This is the last gear wheel in the two main drives of a welding arm: it turns at up to 30 rpm in oil, passes 740 N m steadily and 1.8 kN m at peak in both directions, and 1,000 are needed a year. It is driven 5 to 1 by a 15-tooth pinion of module 3, profile shift +0.3, whose axis is 135 mm away. Measured from the shaft's shoulder, the pinion's teeth span -3 to 33; the shaft's seat is 85.07 mm with a 22 x 14 x 32 key sunk 9 deep; a bearing rests against the wheel at 35, where a fixed flange also begins, and its eight M8 screw heads, on a 165 mm circle, stand out to 27 and must be tightened with the wheel in place.

Five times 15 teeth gives 75, and a profile shift of -0.3 keeps the centres at 135 mm. At peak the teeth carry 1,800 / 0.1125 = 16 kN, so I make them 32 mm wide, in 16MnCr5 that is case hardened and ground.

The flange's screw heads would foul a solid wheel of that width. The side that faces them is therefore dished between 114 and 196 mm down to a 20 mm web, which clears the heads by 7 mm. Forging the blank with this dish saves cutting it out. Eight 20 mm holes in the web let a key reach the screws.

The hub is 35 mm long, so the bearing rests on it and not on the teeth. Its 85 mm bore is pressed on with 0.07 mm of interference. Friction then carries much of the reversing torque, and the key isn't hammered.

CAD program (CadQuery, mm):

```python
"""Output wheel; the shaft's shoulder lies on z = 26, and the bearing rests on the hub at z = 61."""

import math
import cadquery as cq

LEAD = 0.6  # lead-in chamfer of seats and spigots


def polar(radius, angle):
    return radius * math.cos(math.radians(angle)), radius * math.sin(math.radians(angle))


BACKLASH = 0.005  # off each gear's tooth, so 0.01 a mesh; the flanks, ground after hardening, are cut to size by the hob here


def flank(module, teeth, shift, backlash=BACKLASH):
    """(radius, half the tooth's angle) from the root to the tip."""
    pitch, pressure = module * teeth / 2, math.radians(20)
    base, root, top = pitch * math.cos(pressure), pitch - module * (1.25 - shift), pitch + module * (1 + shift)
    half = (module * (math.pi / 2 + 2 * shift * math.tan(pressure)) - backlash) / (2 * pitch) + math.tan(pressure) - pressure
    radii = [root + (top - root) * (k / 4) ** 1.5 for k in range(5)]
    return [(r, math.degrees(half - math.tan(a := math.acos(base / r)) + a)) for r in radii]


def gear_outline(module, teeth, start, shift):
    """The closed outline of the teeth on z = start; a tooth stands on +x."""
    points = flank(module, teeth, shift)
    root, root_angle = points[0]
    outline = cq.Workplane("XY", origin=(0, 0, start)).moveTo(*polar(root, -root_angle))
    for k in range(teeth):
        middle = 360 * k / teeth
        up = [polar(r, middle - a) for r, a in points]
        down = [polar(r, middle + a) for r, a in reversed(points)]
        if k:
            outline = outline.lineTo(*up[0])
        outline = (
            outline.spline(up[1:], includeCurrent=True)
            .threePointArc(polar(points[-1][0], middle), down[0])
            .spline(down[1:], includeCurrent=True)
        )
    return outline.close()


MODULE, TEETH, START, END, SHIFT = 3, 75, 26, 58, -0.3
CASE_DEPTH = 61
HUB_DIAMETER = 104
QUILL_CIRCLE = 165
KEY_WIDTH, KEY_HEIGHT, SHAFT, KEY_DEPTH = 22, 14, 85, 9  # DIN 6885 A; depth of its slot in the shaft
KEYWAY_TOP = SHAFT / 2 - KEY_DEPTH + KEY_HEIGHT + 0.3
WHEEL_WEB = 46  # the output wheel is dished to here, over the flange's screws
WHEEL_DISH, DISH_DRAFT, DISH_FILLET = (114, 196), 7, 4  # as forged


def wheel_dish():
    (near, far), rise = (d / 2 for d in WHEEL_DISH), 20
    lean = rise * math.tan(math.radians(DISH_DRAFT))
    return (
        cq.Workplane("XZ")
        .polyline([(near, WHEEL_WEB), (far, WHEEL_WEB), (far + lean, WHEEL_WEB + rise), (near - lean, WHEEL_WEB + rise)])
        .close()
        .revolve(360, (0, 0, 0), (0, 1, 0))
        .faces("<Z")
        .edges()
        .fillet(DISH_FILLET)
    )


# toothed blank with its hub
hub = cq.Workplane("XY", origin=(0, 0, END)).circle(HUB_DIAMETER / 2).extrude(CASE_DEPTH - END)
wheel = gear_outline(MODULE, TEETH, START, SHIFT).extrude(END - START).union(hub)

# bore, chamfered at both ends
wheel = (
    wheel.copyWorkplane(cq.Workplane("XY", origin=(0, 0, CASE_DEPTH)))
    .hole(SHAFT)
    .edges(cq.selectors.RadiusNthSelector(0))
    .chamfer(LEAD)
)

wheel = wheel.cut(wheel_dish())

keyway = cq.Workplane("XY", origin=(0, 0, START)).box(
    KEYWAY_TOP, KEY_WIDTH, CASE_DEPTH - START, centered=(False, True, False)
)
wheel = wheel.cut(keyway)

# a key reaches the flange's screws through these
result = (
    wheel.copyWorkplane(cq.Workplane("XY", origin=(0, 0, WHEEL_WEB)))
    .polarArray(QUILL_CIRCLE / 2, 22.5, 360, 8)
    .hole(20)
)
```
